In a small friction planetary gear, this piece carries three rollers round and turns the sun of the next stage. The rollers run on 2 m6 dowel pins, 6 mm long, on a 4.25 mm radius. A cage supports the pins' far ends only loosely, and its three M1.6 screws arrive on a 6 mm radius, midway between the pins. On the other side sits the next sun, with a 4.016 mm tail and a 7.5 mm shoulder. Everything turns inside a 15.5 mm ring at about 1,000 rpm. At worst it passes 0.13 N m. We need 300 a year.

The pins must not walk, and nothing else holds them, so this disc has to grip them. The three holes are reamed 1.99 mm: even the thinnest m6 pin, at 2.002, is tight. The load is small, 0.13 / 3 / 0.00425 = 10 N a pin, so the fits rather than strength ask for steel; I use 42CrMo4, unhardened, so that it can be reamed and tapped.

It is a turned disc, 15 mm across, which leaves 0.25 mm to the ring all round, and 2.5 mm thick. The 4 mm bore takes the sun's tail as a press fit. Three M1.6 threads go right through, between the pins. Pin holes and threads are made in one jig, as their places must agree with the cage.

The part in FreeCAD (millimetres):

```python
"""Carrier disc."""

import math
import FreeCAD as App
import Part
from FreeCAD import Vector

Y = Vector(0, 1, 0)


def polar(radius, angle):
    return (radius * math.cos(math.radians(angle)), radius * math.sin(math.radians(angle)))


def circle_of(count, radius, first=0):
    return [polar(radius, first + 360 * k / count) for k in range(count)]


def sleeve(bore, outside, start, end, edge=0.15):
    """The profile of a plain ring."""
    return [
        (bore, start),
        (outside - 2 * edge, start),
        (outside, start + edge),
        (outside, end - edge),
        (outside - 2 * edge, end),
        (bore, end),
    ]


DOWEL_GRIP = 1.99
RING_BORE = 15.5
SUN_1 = 1.5
ORBIT_1 = (RING_BORE + SUN_1) / 4
CARRIER_D = 15
DISC_Y = (-5.2, -2.7)
CAGE_SCREW_R = 6
CARRIER_DISC = sleeve(4, CARRIER_D, *DISC_Y)


def on(points, y):
    return [Vector(x, y, z) for x, z in points]


def turned(profile):
    """Revolves a profile."""
    points = [Vector(d / 2, y, 0) for d, y in profile]
    face = Part.Face(Part.makePolygon(points + points[:1]))
    return face.revolve(Vector(0, 0, 0), Y, 360)


def holes(places, way, d, depth):
    """Holes from the places along way."""
    return [Part.makeCylinder(d / 2, depth, p, way) for p in places]


disc = turned(CARRIER_DISC)
disc = disc.cut(holes(on(circle_of(3, ORBIT_1), DISC_Y[0]), Y, DOWEL_GRIP, 3))
disc = disc.cut(holes(on(circle_of(3, CAGE_SCREW_R, 60), DISC_Y[0]), Y, 1.6, 3))

result = disc
Part.show(result)
```
